A kettle turns freely on its base while a sprung contact stays on this part, the kettle's neutral pole. Heights z rise toward the base; angles are about the connector's axis.

- Nylon cup floor: from z = 17.0 to 18.4, with openings at radius 7.75. At 210° and 330° they are slots of 2.6 x 0.8 mm; at 90° the opening is 4.6 mm wide.
- Neutral strip: 0.3 mm thick, under the floor at 90°, with a slot of 2.6 x 0.8 mm. The joint must not rely on nylon.
- Base post: seats on the floor. Its groove is 1.7 mm wide at radius 7.75 and 8.6 mm deep, and may sit 0.25 mm off centre.
- Sprung contact: 3 mm across, meets the part at z = 26.5 with up to 2.25 N and slides round it.
- 13 A. It makes before live and breaks after it, so it doesn't arc.
- 1,000,000 a year.

The contact needs a round track at one height, so I use a band on edge and let its rim be the track. Brass strip, 0.6 mm thick, is blanked with its legs, wrapped to a 7.75 mm mean radius and silver plated; with no arc, plating is enough. In the groove it has 0.55 mm to each side, so a post 0.25 mm off centre still clears it.

The seam stays open by 0.1 mm, which a 3 mm contact bridges easily. It lies at 30°, between two legs.

Three legs, 2.4 mm wide, hold the band. Two pass through the floor and are riveted beneath it. The third has a 4.2 mm shoulder that reaches down to z = 17, so the strip is gripped between shoulder and rivet head, metal to metal. That leg's 1.44 mm² is the narrowest section, but it is only as long as the strip is thick.

The part in OpenSCAD (millimetres):

```openscad
// Neutral ring.

$fn = 96;
eps = 0.01;

PLAY = 0.1;
CUP_R = 21;
CUP_FLOOR_Z = 18.4;
UNDER_Z = 17;
LEAF_T = 0.3;
PIN_TOP_Z = 26.5;  // the ring's rim, on which the sprung contact slides
RING_T = 0.6;
SEAM = 0.1;
RING_LEG_W = 2.4;
SHOULDER_W = 4.2;
RING_HEAD = [3.4, 1.2];
RING_HEAD_H = 0.3;
NEUTRAL_R = 7.75;
NEUTRAL_LEGS = [90, 210, 330];  // the first carries the strip

// Radius, top and bottom of the band, where the seam lies, and for each leg its angle and the faces that its shoulder and head grip.
r = NEUTRAL_R;
top = PIN_TOP_Z;
bottom = CUP_FLOOR_Z;
seam_at = 30;
legs = [
    [NEUTRAL_LEGS[0], UNDER_Z, UNDER_Z - LEAF_T],
    [NEUTRAL_LEGS[1], CUP_FLOOR_Z, UNDER_Z],
    [NEUTRAL_LEGS[2], CUP_FLOOR_Z, UNDER_Z],
];

seam = SEAM / r * 180 / PI;

// The plan of the slot or the head of a ring's leg.
module on_ring(r, angle, size) {
    rotate(angle)
        translate([r - PLAY / 2, 0])
            rotate(90)
                offset(r = 2 * PLAY)
                    offset(delta = -2 * PLAY)
                        square(size, center = true);
}

module leg_block(angle, w, z) {
    rotate(angle)
        translate([r - 1, -w / 2, z])
            cube([2, w, top + eps - z]);
}

module comb() {
    translate([0, 0, bottom])
        cylinder(r = CUP_R, h = top + eps - bottom);
    for (leg = legs) {
        leg_block(leg[0], RING_LEG_W, leg[2] - eps);  // runs into the head
        leg_block(leg[0], SHOULDER_W, leg[1]);
    }
}

module ring() {
    intersection() {
        rotate(seam_at + seam / 2)
            rotate_extrude(angle = 360 - seam)
                translate([r - RING_T / 2, 0])
                    square([RING_T, top]);
        comb();
    }
    for (leg = legs)
        translate([0, 0, leg[2] - RING_HEAD_H])
            linear_extrude(RING_HEAD_H)
                on_ring(r, leg[0], RING_HEAD);
}

ring();
```
